- An operator's control box hangs on an arm that turns on this post, on top of a machine's cabinet. Heights are from the cabinet's roof.
- Foot: a 12 mm thick, 140 mm wide flange on the roof holds the post; its hole is cut to suit. The roof has a 50 mm cable hole on the post's axis.
- Arm: an iron sleeve with a 60 mm bore, from 90 up to 194. Its lower face must be carried.
- Cables: two, 6 and 5.5 mm thick, come up through the roof and go forward into the arm's 50 mm bore, whose axis is 140 up.
- Stop: an M8 screw in the sleeve's rear, also 140 up, must limit the swing to 25 degrees each way.
- Load: 30 kg centred 330 mm forward, and 300 N of leaning 520 mm forward.
- Needed: 60 a year.

Cables inside and a turning sleeve outside call for a tube, so I turn the post from hollow S235 bar with a 40 mm bore.

Up to a height of 90 it is 76 mm thick. Above that a 59.94 mm journal, 100 long, fits the sleeve with 0.06 mm of play. The step leaves an 8 mm wide shoulder on which the arm rides.

Two openings are milled at 140 up. In front, a 32 mm hole lets the cables into the arm. Behind, a slot 32.4 wide and 10 high takes the stop screw; with an 8 mm screw its ends give 25 degrees each way.

These openings remove the front and rear walls, the two that bending stresses most. The side walls left have a section modulus of about 5,300 mm³. Weight and leaning make 97 + 156 = 253 N m, so even the full moment there gives only 48 MPa.

CAD program (build123d, mm):

```python
"""Pendant post, about its axis. z counts from the floor: the cabinet's roof lies at 1430. The front is toward -y."""

import math
from typing import NamedTuple
from build123d import *

X, Y, Z = Vector(1, 0, 0), Vector(0, 1, 0), Vector(0, 0, 1)
CUT = Mode.SUBTRACT


class Span(NamedTuple):
    """The room that a piece or feature takes."""
    x0: float
    x1: float
    y0: float
    y1: float
    z0: float
    z1: float
    xc = property(lambda s: (s.x0 + s.x1) / 2)
    yc = property(lambda s: (s.y0 + s.y1) / 2)
    zc = property(lambda s: (s.z0 + s.z1) / 2)
    but = lambda s, **sizes: s._replace(**sizes)


BED = Span(0, 2000, 0, 530, 100, 775)
SHELF = Span(BED.x0, BED.x1, BED.y1, 680, BED.z0, 490)
TRAY_X = (395, 2003)
REAR_BAR = Span(400, TRAY_X[1], 600, 660, 1355, 1395)
WALL = Span(REAR_BAR.x0, 1000, REAR_BAR.y1, SHELF.y1, BED.z1, 1430)
CABINET = Span(WALL.x1, 1918, WALL.y0, 985, 800, WALL.z1)
PENDANT_SWING = 25
SLEEVE_Z = (1520, 1620)
PIVOT_D = 60
POST_D = 76
POST_BORE = 40
STOP_SLOT = (round(PIVOT_D * math.sin(math.radians(PENDANT_SWING) + math.asin(8 / PIVOT_D)), 1), 10)  # the stop screw runs in it
STOP_SLOT_ROOM = Span(-STOP_SLOT[0] / 2, STOP_SLOT[0] / 2, POST_BORE / 4, PIVOT_D, *(sum(SLEEVE_Z) / 2 + side * STOP_SLOT[1] / 2 for side in (-1, 1)))


def across(axis, at):
    """The sketch plane square to an axis, and that axis: its coordinates are (y, z), (x, z) or (x, y)."""
    return {"x": (Plane.YZ.offset(at), X), "y": (Plane.XZ.offset(-at), Y), "z": (Plane.XY.offset(at), Z)}[axis]


def outline(points, plane=Plane.XY):
    """A sketch through corners (u, v) or (u, v, radius)."""
    with BuildSketch(plane) as sketch:
        Polygon(*[p[:2] for p in points], align=None)
        for u, v, r in (p for p in points if len(p) > 2 and p[2]):
            fillet(sketch.vertices().sort_by_distance((u, v, 0))[0], r)
    return sketch.sketch


def oblong(u0, u1, v0, v1, r=0):
    return [(u0, v0, r), (u1, v0, r), (u1, v1, r), (u0, v1, r)]


def prism(axis, points, a, b, mode=Mode.ADD):
    plane, way = across(axis, min(a, b))
    extrude(outline(points, plane), abs(b - a), dir=way, mode=mode)


def block(span, mode=Mode.ADD, r=0, axis="z"):
    """A block over a span; r rounds the edges that run along the axis."""
    sizes = [span[:2], span[2:4], span[4:]]
    length = sizes.pop("xyz".index(axis))
    prism(axis, oblong(*sizes[0], *sizes[1], r), *length, mode)


def rods(axis, centres, d, a, b, mode=Mode.ADD):
    plane, way = across(axis, min(a, b))
    with BuildSketch(plane) as sketch:
        with Locations(*centres):
            Circle(d / 2)
    extrude(sketch.sketch, abs(b - a), dir=way, mode=mode)


def spun(points, mode=Mode.ADD):
    """A body of revolution about z through (r, z) or (r, z, radius)."""
    revolve(outline(points, Plane.XZ), Axis.Z, mode=mode)


def turned(start, outside, inside=(), edge=0.5):
    """A turned piece along z from start, with its edges broken: each step is (diameter, the z at which it ends) and may have a chamfer of its own."""
    def corners(steps):
        ends = [start, *(step[1] for step in steps)]
        return [(Vector(step[0] / 2, z), (*step, edge)[2]) for k, step in enumerate(steps) for z in ends[k:k + 2]]

    line, points = corners(outside) + corners(inside or [(0, outside[-1][1], 0)])[::-1], []
    for (before, _), (corner, size), (after, _) in zip([line[-1], *line], line, [*line[1:], line[0]]):
        sides = before - corner, after - corner
        size = min(size, *(0.45 * side.length for side in sides)) * (sides[1].cross(sides[0]).Z > 0)
        points += [corner + side.normalized() * size for side in sides] if size else [corner]
    spun([tuple(p)[:2] for p in points])


with BuildPart() as part:
    turned(CABINET.z1 + 1, [(POST_D, SLEEVE_Z[0]), (PIVOT_D - 0.06, SLEEVE_Z[1], 2)], [(POST_BORE, SLEEVE_Z[1], 1)])
    rods("y", [(0, STOP_SLOT_ROOM.zc)], 32, -PIVOT_D, 0, CUT)  # the cable's way into the arm
    block(STOP_SLOT_ROOM, CUT, r=4.2, axis="y")

result = part.part
```
